Design the sheet from which the fixed core of a slow fan motor is stacked. The rotor turns around the outside.

- Centre: pressed on a shaft seat of 18.08 mm diameter.
- Outside: the rotor's bore is 153.6 mm, and the air gap is to be 0.3 mm.
- Two windings of 14 coils each, one coil per pole, the second shifted by half a pole. Main coils have 380 turns of 0.21 mm wire, auxiliary coils 410 turns of 0.19 mm.
- Every slot holds the sides of two neighbouring coils, a 0.25 mm liner and a closing wedge. Wire is laid in from outside.
- Supply 50 Hz; the core runs hot, near 120 °C.
- The stack must hold together before it is pressed on.
- 19 sheets to a motor, 1,900,000 a year.

Low loss at 50 Hz and nearly two million sheets point to insulated electrical strip, M400-50A, 0.5 mm thick, punched in a progressive die.

The sheet is 153 mm across with an 18 mm bore, a press fit 0.08 mm under the shaft's seat. Two rings of 14 round slots, on 67 and 50 mm radius, are offset by half a pitch. Each ring takes one winding. The inner slots' mouths run out between the outer slots.

Slots are 13 mm in diameter. The main slots hold 760 wires, about 34 mm² with enamel, in 123 mm² inside the liner; the rest is room for winding and the wedge. The 2.2 mm mouths let the wire in.

Between inner slots 9.3 mm of iron remains. Seven 4.1 mm holes take rivets that hold the pack. Seven 16 mm holes nearer the shaft save 5 g a sheet.

The part in FreeCAD (millimetres):

```python
"""Stator lamination."""

import FreeCAD as App
import Part
from FreeCAD import Vector

SHEET_T = 0.5
STATOR_D = 153
POLES = 14
MAIN_SLOT_R, AUX_SLOT_R, SLOT_D, SLOT_MOUTH = 67, 50, 13, 2.2
CORE_HOLES = 7
CORE_HOLE_D = 16
CORE_HOLE_R = 28
RIVET_HOLE = 4.1
RIVET_R = 37
CORE_D = 18
SLOT_RINGS = [(MAIN_SLOT_R, 0), (AUX_SLOT_R, 180 / POLES)]


def polar_array(shape, start, count):
    return [
        shape.rotated(Vector(0, 0, 0), Vector(0, 0, 1), start + i * 360 / count)
        for i in range(count)
    ]


core = Part.makeCylinder(CORE_D / 2, SHEET_T)
core_hole = Part.makeCylinder(CORE_HOLE_D / 2, SHEET_T, Vector(CORE_HOLE_R, 0, 0))
rivet_hole = Part.makeCylinder(RIVET_HOLE / 2, SHEET_T, Vector(RIVET_R, 0, 0))

sheet = Part.makeCylinder(STATOR_D / 2, SHEET_T).cut(
    [core]
    + polar_array(core_hole, 0, CORE_HOLES)
    + polar_array(rivet_hole, 180 / CORE_HOLES, CORE_HOLES)
)

for r, start in SLOT_RINGS:
    mouth_end = STATOR_D / 2 + 1
    slot = Part.makeCylinder(SLOT_D / 2, SHEET_T, Vector(r, 0, 0))
    mouth = Part.makeBox(mouth_end - r, SLOT_MOUTH, SHEET_T, Vector(r, -SLOT_MOUTH / 2, 0))
    sheet = sheet.cut(polar_array(slot.fuse(mouth), start, POLES))

result = sheet.removeSplitter()
Part.show(result)
```
